Design the outer shell of a hand socket that carries three prosthetic fingers. There are 500 a year, each to one wearer's scan. A carbon laminate, infused inside the shell, carries all the load; the shell gives it its form and is the visible surface.

Datum: near the middle knuckle, x to the fingertips, y to the thumb, z to the back of the hand.

- Knuckle axes (x, y, z), fan toward the thumb, roll: index (-1.5, 21, -1.5), 2°, -3°; middle (1.2, 0, 0), -4°, 0°; ring (-2, -20.5, -1), -9°, 3°. Each finger base, with its mount, is 18 mm wide and takes up the space from 7.8 mm radius outward, from -111° to 57° round its axis, counted from the straight finger toward the back of the hand.
- Four liner screws, heads 9.2 mm across: through the back at (x, y) = (-25, -19) and (-21, 12), the palm at (-93, -22), and the little-finger side at (x, z) = (-90, 2). Their anchors are 6.6 mm across, with flats 5.5 mm apart, and must not turn.

Thumb and little finger stay free. Expect sweat and washing.

No two shells are alike, so any mould would be used once. Sintering PA12 straight from the scan needs none, and forms the double curves and openings in one piece.

The laminate does the carrying, so the wall is only 0.8 mm: a skin to lay carbon against. Sintered PA12 this thin is porous: it lets air into the infusion and resin out to the visible surface, and it takes up sweat. So its outside and all its edges are sealed with two-part paint before the carbon is laid. The inside stays bare, so that the resin grips it.

Each finger gets a window 18.4 mm wide, 0.2 mm clear of its base on each side, from -118° to 58.5° so that both ends of the base are free. Sintering holds only about ±0.3 mm, which can use up the gap at the sides and let the moving base rub. So before the shell is painted, a block 18.4 mm wide is set on the mount in each finger's place, and the window is filed wherever its sides come within 0.1 mm of the block, which leaves room for the paint. The blocks come off for painting, go back on before the carbon is laid, and stay on until the resin has cured, because only the laminate fixes the mount in the shell. That keeps the shell 0.2 mm clear of each side of the base. The little finger has its own hole. The thumb side is cut away along a smooth line, which leaves a knuckle cap, a band across the palm and a wrap round the heel of the hand. A further window opens the heel.

The anchor holes are 7 mm across with flats 5.9 mm apart: 0.4 mm of play to push the anchor in, while its flats still stop it turning. Round each hole a flat 9.2 mm seat stands 0.1 mm proud, so the screw head bears evenly on a curved surface.

The part in CadQuery (millimetres):

```python
"""Shell."""

import math
import cadquery as cq


def polar(radius, angle):
    return (radius * math.cos(math.radians(angle)), radius * math.sin(math.radians(angle)))


FINGERS = {  # size, knuckle centre on the socket, fan toward the thumb, roll
    "index": (85, (-1.5, 21, -1.5), 2, -3),
    "middle": (90, (1.2, 0, 0), -4, 0),
    "ring": (85, (-2, -20.5, -1), -9, 3),
}
TRACK_BACK = 57
FACET = 9
SOCKET_ROWS = [(-114, -34, 36, -23, 23, 2.4), (-101, -39, 36, -24, 23.5, 2.5), (-88, -45, 37, -24, 24, 2.6), (-72, -50, 37, -22, 24, 2.8),
               (-54, -55, 36.5, -18, 24, 2.9), (-38, -52, 35.5, -15.5, 23, 3), (-22, -44, 34, -15.5, 21, 3.2), (-10, -39, 33.5, -15.5, 18.5, 3.6)]
NOSE_ROWS = [(-2, -35.5, 33.5, -15, 16, 4), (4, -34, 33.5, -13.5, 13, 4), (9, -33, 33, -10, 9.5, 4), (12, -31.5, 31.5, -6, 5, 3.6), (13.2, -29, 29.5, -3, 1.5, 3)]
SOCKET_MID = -1
SHELL_T = 2
OPENINGS = {  # a point inside the hand, and the rim
    "little finger": ((-38, -16, 2), [(-37, -49, -9), (-33, -39, -14), (-29, -30, -15), (-23, -26, -15), (-14, -28, -12), (-7, -35, -5),
                                     (-13, -38, 7), (-21, -34, 14), (-31, -31, 17), (-40, -34, 15), (-46, -42, 10), (-46, -52, 0)]),
    "window": ((-62, -8, 16), [(-84, -40, -9), (-78, -36, -14), (-67, -36, -16), (-58, -41, -14), (-55, -48, -10), (-63, -50, -5), (-77, -45, -4)]),
}
WINDOW_RIM = 1.16  # the shell's window is so much larger than the liner's
SHELL_SPLIT = 3
SHELL_PALM = [(-104, -36), (-104, -26), (-101, -15), (-94, -9.5), (-85, -9), (-73, -11), (-62, -14), (-48, -11), (-33, -3), (-22, 9), (-20, 20), (-22.5, 31)]
SHELL_HEEL = [(-104, -36), (-98, -33), (-84, -34), (-69, -38), (-59, -45), (-50, -51)]
SHELL_BACK = [(-15, -39), (-24, -31), (-30, -21), (-32, -8), (-32, 8), (-29, 22), (-22.5, 31)]
POCKET_HALF, POCKET_ENDS = FACET + 0.2, (-118, TRACK_BACK + 1.5)  # the shell's windows are cut from STRAP_IN outward
SHELL_SCREWS = [((-25, -19, 0), (0, 0, 1)), ((-21, 12, 0), (0, 0, 1)), ((-93, -22, 0), (0, 0, -1)), ((-90, 0, 2), (0, -1, 0))]  # from, toward
ANCHOR_D = 6.6
ANCHOR_FLATS = 5.5
ANCHOR_L = 4
ANCHOR_PLAY = 0.4
SEAT_D = 9.2
SEAT_H = 0.1
STRAP_IN = 7.8
SKIN_T = 0.8  # porous when sintered: the outside and the edges are painted before the carbon is laid


def station(finger):
    """A finger's place on the socket."""
    _, centre, fan, roll = FINGERS[finger]
    return cq.Location(centre) * cq.Location((0, 0, 0), (0, 0, 1), fan) * cq.Location((0, 0, 0), (1, 0, 0), roll)


def section(x, y0, y1, z0, z1, above, below, mid):
    """The outline across x, widest at height mid. Fullness 2 is an ellipse, 6 nearly a rectangle."""
    y, half, edges = (y0 + y1) / 2, (y1 - y0) / 2, []
    for high, power in ((z1 - mid, above), (z0 - mid, below)):
        turns = [k * math.pi / 400 for k in range(401)]
        rise = [abs(math.sin(t)) ** (2 / power) if 0 < k < 400 else 0 for k, t in enumerate(turns)]
        fine = [cq.Vector(x, y + half * math.copysign(abs(math.cos(t)) ** (2 / power), math.cos(t)), mid + high * r) for t, r in zip(turns, rise)]
        run = [0]
        for a, b in zip(fine, fine[1:]):
            run.append(run[-1] + (b - a).Length)
        points = [fine[0]]
        for k in range(1, 12):
            s = run[-1] * k / 12
            i = sum(r <= s for r in run) - 1
            points.append(fine[i] + (fine[i + 1] - fine[i]) * ((s - run[i]) / (run[i + 1] - run[i])))
        points.append(fine[-1])
        ways = [cq.Vector(0, 0, math.copysign(run[-1] / 12, way * high)) for way in (1, -1)]
        edges.append(cq.Edge.makeSpline(points, tangents=ways, parameters=[float(k) for k in range(13)], scale=False))
    return cq.Wire.assembleEdges(edges)


def even(rows, count):
    """Rows at even steps, on curves that pass through the given ones and never overshoot them."""
    steps = [math.hypot(b[0] - a[0], max(abs(v - u) for u, v in zip(a[1:5], b[1:5]))) for a, b in zip(rows, rows[1:])]
    rates = [[(v - u) / h for u, v in zip(a, b)] for a, b, h in zip(rows, rows[1:], steps)]
    slopes = [rates[0], *([2 * p * q / (p + q) if p * q > 0 else 0 for p, q in zip(a, b)] for a, b in zip(rates, rates[1:])), rates[-1]]
    out = []
    for i in range(count):
        s, k = i * sum(steps) / (count - 1), 0
        while k < len(steps) - 1 and s > steps[k]:
            s, k = s - steps[k], k + 1
        t, h = s / steps[k], steps[k]
        out.append([(1 + 2 * t) * (1 - t) ** 2 * a + t * (1 - t) ** 2 * h * p + t * t * (3 - 2 * t) * b + t * t * (t - 1) * h * q
                    for a, b, p, q in zip(rows[k], rows[k + 1], slopes[k], slopes[k + 1])])
    return out


def grown(rows, by):
    """The rows of a surface that lies so far outside."""
    def slope(k, i):
        a, b = rows[max(k - 1, 0)], rows[min(k + 1, len(rows) - 1)]
        return min(math.hypot(1, (b[i] - a[i]) / (b[0] - a[0])), 1.5)
    return [(r[0], *(r[i] + by * slope(k, i) * (-1 if i % 2 else 1) for i in range(1, 5)), *r[5:]) for k, r in enumerate(rows)]


def socket_skin(rows):
    return cq.Solid.makeLoft([section(*r, r[5], SOCKET_MID) for r in even(rows, 26)])


def shell_skin(by=0):
    """The outside of the shell, or a surface so far above it."""
    nose = [(x + by * k / (len(NOSE_ROWS) - 1), *row) for k, (x, *row) in enumerate(NOSE_ROWS)]
    return socket_skin(grown(SOCKET_ROWS + nose, by))


def opening(name, larger=1):
    """A cone from inside the hand through the rim of an opening."""
    apex, rim = cq.Vector(OPENINGS[name][0]), [cq.Vector(p) for p in OPENINGS[name][1]]
    middle = sum(rim, cq.Vector()) * (1 / len(rim))
    way, reach = (middle - apex).normalized(), (middle - apex).Length
    flat = [middle + (apex + (p - apex) * (reach / (p - apex).dot(way)) - middle) * larger for p in rim]
    rings = [cq.Edge.makeSpline([apex + (p - apex) * f for p in flat], periodic=True) for f in (0.45, 1.75)]
    return cq.Solid.makeLoft([cq.Wire.assembleEdges([ring]) for ring in rings], True)


def screw_seats(skin):
    """Where the shell screws' heads bear, with z pointing outward."""
    seats = []
    for start, way in SHELL_SCREWS:
        start, way = cq.Vector(start), cq.Vector(way)
        inside = cq.Edge.makeLine(start, start + way * 100).intersect(skin)
        hit = max(inside.Vertices(), key=lambda v: v.Center().dot(way))
        point = hit.Center()
        normal = min(skin.Faces(), key=lambda f: f.distance(hit)).normalAt(point)
        normal = normal * math.copysign(1, normal.dot(way))
        seats.append(cq.Location(cq.Plane(origin=point + normal * SEAT_H, normal=normal)))
    return seats


def track_pocket(floor):
    start, end = POCKET_ENDS
    middle = (start + end) / 2
    return (
        cq.Workplane("XZ", origin=(0, POCKET_HALF, 0))
        .moveTo(*polar(floor, start))
        .threePointArc(polar(floor, middle), polar(floor, end))
        .lineTo(*polar(25, end))
        .threePointArc(polar(25, middle), polar(25, start))
        .close()
        .extrude(2 * POCKET_HALF)
        .edges("%LINE and (not |Y)")
        .fillet(1.5)
    )


def anchor_neck(play=0):
    d, flats = ANCHOR_D + play, ANCHOR_FLATS + play
    base = cq.Workplane("XY", origin=(0, 0, -ANCHOR_L))
    return base.circle(d / 2).extrude(ANCHOR_L + 1).intersect(base.rect(2 * d, flats).extrude(ANCHOR_L + 1))


# the skin is trimmed to a knuckle cap, a band across the palm and a wrap round the heel of the hand
thumb_side = [(SHELL_PALM[-1][0], 60), (-130, 60), (-130, -70), (SHELL_PALM[0][0], -70)]
open_palm = (
    cq.Workplane("XY", origin=(0, 0, -40))
    .spline(SHELL_PALM)
    .polyline(thumb_side, includeCurrent=True)
    .close()
    .extrude(SHELL_SPLIT + 40)
)
# The part of the back of the hand that the shell leaves open.
open_back = (
    cq.Workplane("XY", origin=(0, 0, SHELL_SPLIT))
    .spline(SHELL_HEEL)
    .lineTo(-40, -52)
    .lineTo(*SHELL_BACK[0])
    .spline(SHELL_BACK)
    .polyline(thumb_side, includeCurrent=True)
    .close()
    .extrude(40 - SHELL_SPLIT)
)

skin = shell_skin()
seats = screw_seats(skin)

shell = cq.Workplane(obj=skin)
seat_disc = cq.Workplane("XY").circle(SEAT_D / 2).extrude(-SHELL_T).val()
for seat in seats:
    shell = shell.union(cq.Workplane(obj=seat_disc.moved(seat)))
shell = shell.cut(cq.Workplane(obj=shell_skin(-SKIN_T)))

# each window is filed to suit a block on the mount, before the shell is painted
pocket = track_pocket(STRAP_IN).val()
for finger in FINGERS:
    shell = shell.cut(cq.Workplane(obj=pocket.moved(station(finger))))

shell = shell.cut(open_palm).cut(open_back)
shell = shell.cut(cq.Workplane(obj=opening("little finger"))).cut(cq.Workplane(obj=opening("window", WINDOW_RIM)))

neck = anchor_neck(ANCHOR_PLAY).val()
for seat in seats:
    shell = shell.cut(cq.Workplane(obj=neck.moved(seat)))

result = shell
```
